- The part holds the bearing housing of an overhung reel above a foot plate.
- Datum: the foot plate's top, 330 × 114 mm. The pedestal is welded to it.
- The shaft is level, 305.5 mm above the datum.
- Bearing housing: a 110 mm spigot, 4.3 mm long, enters the pedestal from the back. Its 190 mm face bears on the back, with four M12 bolts on a 160 mm circle, at 45° to the vertical.
- The foot's own bolts stand 95 mm to each side of the middle, behind the front face, and must stay within reach.
- Load: the umbilical pulls down with up to 3.6 kN, 235 mm to one side of the shaft and 56 mm in front of the pedestal's face.
- Sea water and deck handling.
- Two per year.

The pull hangs in front of the pedestal, so it tries to nod forward. A plain 6.35 mm plate, 290 mm wide, would carry 3.6 kN × 59 mm = 212 N m with about 110 MPa. But it would lean some 8 mm at the shaft, and the reel would lean with it.

Bending the same sheet into a channel cures that. Two 92 mm flanges raise the stiffness over three hundred times, and the lean drops to a few hundredths of a millimetre. Bent from one piece, it needs no welds up the corners.

The web is 400 mm high, so it backs the housing's face right to its top. The flat between the bends is 258 mm wide, which leaves the foot's bolts open from behind. The spigot hole is 110.6 mm and the bolt holes 13.5 mm. I choose 316 because the pedestal is wet with sea water and its foot is welded on; it is passivated after welding.

CAD program (CadQuery, mm):

```python
"""Pedestal, drawn lying on its front face: x points up, z to the back, and the origin is 200 mm above the foot plate's top."""

import cadquery as cq

T6 = 6.35
T10 = 9.53
CLEAR = {3: 3.4, 5: 5.5, 6: 6.6, 8: 9, 10: 11, 12: 13.5, 16: 17.5, 22: 24, 32: 34}
REEL_H = 315
HOUSING_SPIGOT = 110
HOUSING_PCD = 160
PEDESTAL = (400, 290, 92)
PEDESTAL_R = 9.53

high, wide, deep = PEDESTAL

inside = (
    cq.Workplane("XY", origin=(0, 0, T6))
    .box(high, wide - 2 * T6, deep, centered=(True, True, False))
    .edges("|X and <Z")
    .fillet(PEDESTAL_R)
)
part = (
    cq.Workplane("XY")
    .box(high, wide, deep, centered=(True, True, False))
    .edges("|X and <Z")
    .fillet(PEDESTAL_R + T6)
    .cut(inside)
)

housing = cq.Workplane("XY", origin=(REEL_H - T10 - high / 2, 0, 0))
spigot = housing.circle(HOUSING_SPIGOT / 2 + 0.3).extrude(T6)
bolts = housing.polarArray(HOUSING_PCD / 2, 45, 360, 4).circle(CLEAR[12] / 2).extrude(T6)

result = part.cut(spigot).cut(bolts)
```
